- What it does: passes the drive from a small pinion to a large wheel inside the cheek of a robot wrist.
- Datum: the floor of the gear recess, on the axis of a fixed 10 mm pin.
- Wheel: 92 teeth, its axis 53.9 mm away. Pinion: 17 teeth, 27.65 mm away on the opposite side.
- Both have module 0.7, a 20° pressure angle, and teeth from 1 to 12 mm above the floor. Each mesh should have 0.08 mm of play.
- A 10 × 26 × 8 ball bearing on the pin carries the part, from 2.5 to 10.5 mm above the floor.
- The recess is 47.8 mm across here and 13 mm deep.
- Peak tooth force 745 N on each side, both ways. Runs in fluid grease.
- Two in each wrist, 120 a year.

The two centre distances leave one tooth count: 2 × 53.9/0.7 − 92 = 62. The tips then measure 44.8 mm, which clears the recess by 1.5 mm all round. The gear is 11 mm wide, like its mates.

An idler's teeth are loaded on one flank by the wheel and on the other by the pinion, so the root stress reverses in every turn. At peak it is about 745/(11 × 0.7 × 0.42) = 230 MPa. That is why I use 16MnCr5, turned, hobbed and carburised.

The bearing's outer ring goes into a 26.03 mm bore with retaining compound. A press fit would squeeze the ring and take up its clearance. A 23 mm lip, 1.5 mm thick, stops the ring at the right height. Nearly 8 mm of steel remain between bore and tooth roots. Only the bore is ground. The flanks stay as hardened, and the play in the mesh covers their distortion.

The model, in CadQuery:

```python
"""Idler. Its z runs up the pin's axis, with the floor of the gear recess at z = 35."""

import math
import cadquery as cq

LEAD_IN = 0.5
BOND = 0.03
BEARING_OUTSIDE = 26  # 6000

module = 0.7
teeth = 62
play = 0.08
start, end = 36, 47
TIP_LEAD = 0.3


def polar(r, angle):
    return r * math.cos(math.radians(angle)), r * math.sin(math.radians(angle))


def half_tooth(module, teeth, play, radius):
    """Half the angle that a 20 degree involute tooth fills at that radius."""
    pitch, pressure = module * teeth / 2, math.radians(20)
    there = math.acos(min(pitch * math.cos(pressure) / radius, 1))
    return math.degrees((module * math.pi - play) / 4 / pitch + math.tan(pressure) - pressure - math.tan(there) + there)


pitch = module * teeth / 2
root, tip = pitch - 1.25 * module, pitch + module
seat = (BEARING_OUTSIDE + BOND) / 2
lip = (BEARING_OUTSIDE - 3) / 2
shoulder = start + 1.5

# (radius, z): up the outside, then down the bore
blank = (
    cq.Workplane("XZ")
    .polyline([
        (tip - TIP_LEAD, start),
        (tip, start + TIP_LEAD),
        (tip, end - TIP_LEAD),
        (tip - TIP_LEAD, end),
        (seat + LEAD_IN, end),
        (seat, end - LEAD_IN),
        (seat, shoulder),
        (lip + LEAD_IN, shoulder),
        (lip, shoulder - LEAD_IN),
        (lip, start + LEAD_IN),
        (lip + LEAD_IN, start),
    ])
    .close()
    .revolve(360, (0, 0, 0), (0, 1, 0))
)

# a tooth stands on +x
profile = cq.Workplane("XY", origin=(0, 0, start))
for k in range(teeth):
    up, down = (
        [polar(r, 360 * k / teeth + side * half_tooth(module, teeth, play, r)) for r in (root, pitch, tip)]
        for side in (-1, 1)
    )
    profile = profile.lineTo(*up[0]) if k else profile.moveTo(*up[0])
    profile = (
        profile.threePointArc(up[1], up[2])
        .lineTo(*down[2])
        .threePointArc(down[1], down[0])
    )
toothed = profile.close().extrude(end - start)

result = blank.intersect(toothed)
```
